- Keeps a carriage from sliding off its rail in transport; pulled out when the rail is mounted.
- Fits the end screw hole of the rail: a counterbore 6 mm across and 3.5 mm deep, with a 3.5 mm hole below.
- The carriage's rubber end face comes against it. That face spans 0.15 to 3.1 mm above the rail's top. A thin wiping lip along the rail stands 0.5 mm out from it and touches first; a notch 2 mm wide and 0.4 mm deep runs up its middle from 0.5 mm above the rail's top. Screw heads on it begin 3.8 mm either side of the hole's centre line and must not be hit.
- Worst case: a 17 g carriage slides 104 mm down an upright rail, about 0.017 J.
- It must hold in an oily hole and mark neither rail nor carriage.
- Two per guide, 200,000 a year.

The plug has to grip an oily steel hole, give a little when struck and still come out, so it is moulded in TPU.

Its shank is 5.9 mm across and enters freely. A ring of 6.3 mm, from 1.6 to 3 mm above the base, is squeezed by 0.3 mm in the 6 mm counterbore; a cone below leads it in. A 3 mm hollow runs down to a 1.2 mm floor, so the wall behind the ring can yield and tolerances change the grip less. I estimate about 10 N to pull it out oiled, to be tested.

It stands 2.8 mm above the rail, which covers most of the rubber face's height, and its 2.95 mm radius passes between the screw heads. The wiping lip meets the smooth shank first and must fold back. Behind it the shank lands on the low strip under the notch and, 0.17 mm deeper, on the notch's two edges; whether repeated blows mark the lip or these edges is to be tested. The mould parts at the ring's shoulder, so neither half has an undercut. The top edges are rounded to 0.4 mm.

The part in FreeCAD (millimetres):

```python
"""Stop plug. Its base lies on z = 0, the counterbore's floor; the rail's top is at z = 3.5."""

import math

import FreeCAD as App
import Part
from FreeCAD import Vector

CBORE_DEPTH = 3.5
DRAFT = 0.5
PLUG_D, PLUG_PROUD, PLUG_BORE, PLUG_R = 5.9, 2.8, 3, 0.4
BARB_D, BARB_LEAD, BARB_LAND, PLUG_FLOOR = 6.3, 1.6, 1.4, 1.2  # a ring on the hollow wall grips the hole
PLUG_L = CBORE_DEPTH + PLUG_PROUD

barb_top = BARB_LEAD + BARB_LAND
lead = Part.makeCone(PLUG_D / 2, BARB_D / 2, BARB_LEAD)
land = Part.makeCylinder(BARB_D / 2, BARB_LAND, Vector(0, 0, BARB_LEAD))
body = Part.makeCylinder(PLUG_D / 2, PLUG_L - barb_top, Vector(0, 0, barb_top))
plug = lead.multiFuse([land, body]).removeSplitter()

bore_depth = PLUG_L - PLUG_FLOOR
floor_r = PLUG_BORE / 2 - bore_depth * math.tan(math.radians(2 * DRAFT))
bore = Part.makeCone(floor_r, PLUG_BORE / 2, bore_depth, Vector(0, 0, PLUG_FLOOR))
plug = plug.cut(bore).removeSplitter()

rims = [e for e in plug.Edges if e.CenterOfMass.z > PLUG_L - 0.01]
plug = plug.makeFillet(PLUG_R, rims)

result = plug
Part.show(result)
```
